We need 100 hatches a year to close the round foot of a desk robot from below and to bring its electronics out in one piece for repair. Measured from the robot's vertical axis at the underside of the foot, the hatch lies in a well of 84 x 140 mm (y from -72 to 68, corner radius 6, 22 mm deep to the bench) and is held by M3 screws into the foot at (±35, -65) and (±35, 61). It carries a 76 x 40 mm board centred on (0, -38), with its underside at z = 9 and M3 holes 4 mm in from its edges, which must pass a 79 x 43 mm opening with the same centre in the foot's 5 mm floor, and six inline connectors of 7 x 9 x 17 mm, mouths at y = 20 facing the board and centres at z = 14, which must pass a 60 mm wide opening and stand being plugged by hand.

Posts and a connector rack on one flat plate suit a filament print in PETG, laid flat with the posts upright. The plate is 81 x 137 x 4 mm. That leaves 1.5 mm all round in the well, and its underside stays 18 mm above the bench, so the screw heads are clear.

Four 9 mm posts, 9 mm high, hold the board at its corners with M3 screws into heat-set inserts. They reach 0.5 mm past its edges, so board and posts pass the 79 x 43 mm opening with 1 mm to spare on each side.

The connectors stand side by side at 9 mm pitch, in windows of 7.2 x 9.2 mm, which leaves 1.8 mm of plastic between the windows. That makes the rack 57 mm wide, so it passes the 60 mm opening with 1.5 mm to spare on each side. Its wall is 8.5 mm thick, and its windows leave 0.1 mm all round the connectors, which are roughened and glued in with epoxy, their mouths 2 mm out of the wall. Windows 0.04 mm smaller than the connectors, for a press fit, wouldn't surely hold them when a plug is pushed or pulled: a filament print scatters by 0.1 mm or more, so some would sit loose, and the plain windows have no stop.

The model, in CadQuery:

```python
"""Board hatch. Closes the robot's foot from below; the board and the six connectors come out with it."""

import cadquery as cq

CLEARANCE = {3: 3.4, 4: 4.5, 5: 5.5, 6: 6.6}
INSERT_LENGTH = {3: 4, 4: 6, 5: 8}
GLUE_PLAY = 0.2  # the connectors are glued into their windows with epoxy, 0.1 all round
WELL_WIDTH, WELL_FRONT, WELL_BACK, WELL_CORNER = 84, -72, 68, 6  # the well under the foot
HATCH_THICK, HATCH_PLAY, HATCH_INSET = 4, 1.5, 7
DRUM_WALL = 5
BOARD_THICK = 1.6
BOARD_LIFT = 4
HOME_BOARD_SIZE, HOME_BOARD_AT = (76, 40), (0, -38)
LEAD_SOCKET_SIZE, RACK_PITCH, RACK_Y, RACK_Z = (7, 9, 17), 9, 20, 14  # the six motors' sockets on the hatch
SCREW_D, HOME_BOARD_SCREW_LENGTH = 3, 6

well_depth = WELL_BACK - WELL_FRONT
well_center = (0, (WELL_FRONT + WELL_BACK) / 2, 0)
post_height = DRUM_WALL + BOARD_LIFT
post_spacing = (HOME_BOARD_SIZE[0] - 8, HOME_BOARD_SIZE[1] - 8)

# Holes for heat-set inserts, 1 deeper than insert and screw.
insert_depth = max(BOARD_THICK + INSERT_LENGTH[SCREW_D], HOME_BOARD_SCREW_LENGTH) + 1 - BOARD_THICK

wide, high, long = LEAD_SOCKET_SIZE
half = 2.5 * RACK_PITCH + wide / 2 + 2.5

hatch = (
    cq.Workplane("XY", origin=well_center)
    .rect(WELL_WIDTH - 2 * HATCH_PLAY, well_depth - 2 * HATCH_PLAY)
    .extrude(-HATCH_THICK)
    .edges("|Z")
    .fillet(WELL_CORNER - HATCH_PLAY)
    .faces(">Z")
    .workplane(origin=well_center)
    .rect(WELL_WIDTH - 2 * HATCH_INSET, well_depth - 2 * HATCH_INSET, forConstruction=True)
    .vertices()
    .hole(CLEARANCE[SCREW_D])
    .faces(">Z")
    .workplane(origin=(*HOME_BOARD_AT, 0))
    .rect(*post_spacing, forConstruction=True)
    .vertices()
    .circle(9 / 2)
    .extrude(post_height)
    .faces(">Z")
    .workplane(origin=(*HOME_BOARD_AT, post_height))
    .rect(*post_spacing, forConstruction=True)
    .vertices()
    .hole(SCREW_D + 1, insert_depth)
)

rack = cq.Workplane("XY", origin=(0, RACK_Y + 2, 0)).box(
    2 * half, long / 2, RACK_Z + high / 2 + 2, centered=(True, False, False)
)
windows = (
    cq.Workplane("XZ", origin=(0, RACK_Y, RACK_Z))
    .rarray(RACK_PITCH, 1, 6, 1)
    .rect(wide + GLUE_PLAY, high + GLUE_PLAY)
    .extrude(long, both=True)
)

result = hatch.union(rack.cut(windows))
```
